A duplex chain drives a tiller and runs in an oil bath between two upright walls. One is a 15 mm steel plate; the other is a removable cover with a soft gasket, whose face, once squeezed, lies 131.5 mm from the plate. Your piece is the rim between them.

Positions are forward and up from the rear sprocket's shaft:
- The chain runs at a radius of 72 mm round this shaft, and 64 mm round the front shaft at (149, 31).
- Under it, a tensioner shoe turns on a bolt at (41, -92). It reaches 100 mm forward, rising at 15 degrees, and 12 mm below its own centre line.
- A bearing housing, 136 mm in diameter, goes in along the rear shaft.
- The front sprocket sits on a clutch, 134 mm in diameter, that stays on the crawler. The bath is pushed over it from behind, rising at 14 degrees over the last 100 mm. A separate screwed cap then closes the front and needs 30 mm of overlap.

It must hold oil. 500 a year.

The rim holds oil and presses on a gasket, but carries no drive load. It is S235 sheet, 3 mm thick, laser-cut, rolled to shape and welded tight to the steel plate. Its free edge is the gasket's seat.

Round the rear shaft the inside radius is 80 mm. That clears the chain by 8 mm and lets the 136 mm housing through with 12 mm all round. Toward the front shaft the walls aim at a radius of 74 mm.

Below, the rim bulges round the shoe: two bends, 24 mm in radius inside, and a straight between them that runs 4 mm under the shoe.

The front is left open, because the clutch has to enter there. The walls end 15 mm before they would begin to turn round the front shaft, and the mouth is about 150 mm across, for a clutch of 134. On its rising path the lower wall clears the clutch by 5 mm and the upper one by 8; pushed in level, the lower wall would hit it by 3 mm.

Behind the mouth each wall has two M5 threads in the middle of the cap's overlap.

CAD program (FreeCAD, mm):

```python
"""Chain guard. The wall of the chain's oil bath, welded tight on the 15 mm plate. Its open front passes over the clutch as the tiller is hung.

x is forward and y up, from the machine's origin: the rear shaft (CROSS_SHAFT) is at (50.9, 409.2) and the front shaft (PIVOT) at (200, 440).
The gasket's edge is at z = 0 and the plate at z = 131.5.
"""

import math
import FreeCAD as App
import Part
from FreeCAD import Vector


def polar(centre, radius, angle):
    return centre[0] + radius * math.cos(math.radians(angle)), centre[1] + radius * math.sin(math.radians(angle))


def heading(a, b):
    return math.degrees(math.atan2(b[1] - a[1], b[0] - a[0]))


def apex(a, from_a, b, from_b):
    """The point at these distances from a and b, on the right of the line from a to b."""
    base = math.dist(a, b)
    return polar(a, from_a, heading(a, b) - math.degrees(math.acos((from_a**2 + base**2 - from_b**2) / (2 * from_a * base))))


SIDES = (-1, 1)
PIVOT = (200, 440)
ROTOR = (-353, 342)
CHAIN_PITCH = 25.4
ROLLER = 15.88
INNER_TEETH = (15, 13)
INNER_CENTRES = 152.2
SIDE_CENTRES = 409.5
CROSS_SHAFT = apex(ROTOR, SIDE_CENTRES, PIVOT, INNER_CENTRES)
SHOE_R = 40
SHOE_NOSE = (60, -10)
ARM_X = 264
COVER_X, COVER_T, GUARD_T, GUARD_R, GUARD_LAP = 122, 6, 3, (83, 77), (15, 45)  # the inner chain's oil bath
CASE_GASKET_SQUEEZED = 4.5


def outline(points):
    """A polygon."""
    corners = [Vector(*p, 0) for p in points]
    return Part.Face(Part.makePolygon(corners + corners[:1]))


def normals(circles):
    """Which way each straight faces, on a band that runs anticlockwise round circles (x, y, radius)."""
    return [heading(a, b) - math.degrees(math.acos((a[2] - b[2]) / math.dist(a[:2], b[:2]))) for a, b in zip(circles, [*circles[1:], circles[0]])]


def band(circles, grow=0):
    """The edges of that band, in order."""
    ways, edges = normals(circles), []
    for k, (c, after) in enumerate(zip(circles, [*circles[1:], circles[0]])):
        sweep_angle = (ways[k] - ways[k - 1]) % 360
        start, middle, end = [Vector(*polar(c, c[2] + grow, ways[k] - sweep_angle * f), 0) for f in (1, 0.5, 0)]
        edges.append(Part.Arc(start, middle, end).toShape())
        edges.append(Part.LineSegment(end, Vector(*polar(after, after[2] + grow, ways[k]), 0)).toShape())
    return edges


def wrap(circles, grow=0):
    return Part.Face(Part.Wire(band(circles, grow)))


def pitch_r(teeth):
    return CHAIN_PITCH / 2 / math.sin(math.pi / teeth)


def shoe_place(rear, front, teeth, push):
    """The pivot and the angle of a shoe that pushes the middle of a chain's lower run in."""
    run = [(*rear, pitch_r(teeth[0])), (*front, pitch_r(teeth[1]))]
    way, r = normals(run)[0], SHOE_R + ROLLER / 2 + 0.15
    a, b = [polar(c, c[2], way) for c in run]
    nose = polar(((a[0] + b[0]) / 2, (a[1] + b[1]) / 2), r - push, way)
    return polar(polar(nose, -SHOE_NOSE[0], way + 90), SHOE_NOSE[1], way), way + 90


INNER_TENSIONER, INNER_TENSIONER_TURN = shoe_place(CROSS_SHAFT, PIVOT, INNER_TEETH, 0)
BELLY = [polar(polar(INNER_TENSIONER, s, INNER_TENSIONER_TURN), 8, INNER_TENSIONER_TURN + 90) for s in (4, 90)]  # room for the inner shoe
GUARD = [(*CROSS_SHAFT, GUARD_R[0]), *[(*p, 27) for p in BELLY], (*PIVOT, GUARD_R[1])]
GUARD_X = COVER_X + COVER_T + CASE_GASKET_SQUEEZED
LAP_SCREWS = [(Vector(*polar(polar(PIVOT, GUARD_R[1] + GUARD_T + 0.1, way), sum(GUARD_LAP) / 2, way + 90 * s), z), Vector(*polar((0, 0), 1, way), 0))
              for way, s in zip(normals(GUARD)[2:], SIDES) for z in (30, ARM_X - GUARD_X - 30)]


def guard_mouth(lap):
    """The front of the guard, from this far before its two straights end."""
    *_, low, high = normals(GUARD)
    end = lambda r, way, s: polar(polar(PIVOT, r, way), lap, way + 90 * s)
    return outline([end(60, low, -1), end(200, low, -1), polar(PIVOT, 300, low + (high - low) % 360 / 2), end(200, high, 1), end(60, high, 1)])


def lap_holes(d):
    return [Part.makeCylinder(d / 2, 8, place, -outward) for place, outward in LAP_SCREWS]


width = Vector(0, 0, ARM_X - GUARD_X)
guard = wrap(GUARD).extrude(width)
guard = guard.cut(wrap(GUARD, -GUARD_T).extrude(width))
guard = guard.cut(guard_mouth(GUARD_LAP[0]).extrude(width))
for hole in lap_holes(5):
    guard = guard.cut(hole)

result = guard
Part.show(result)
```
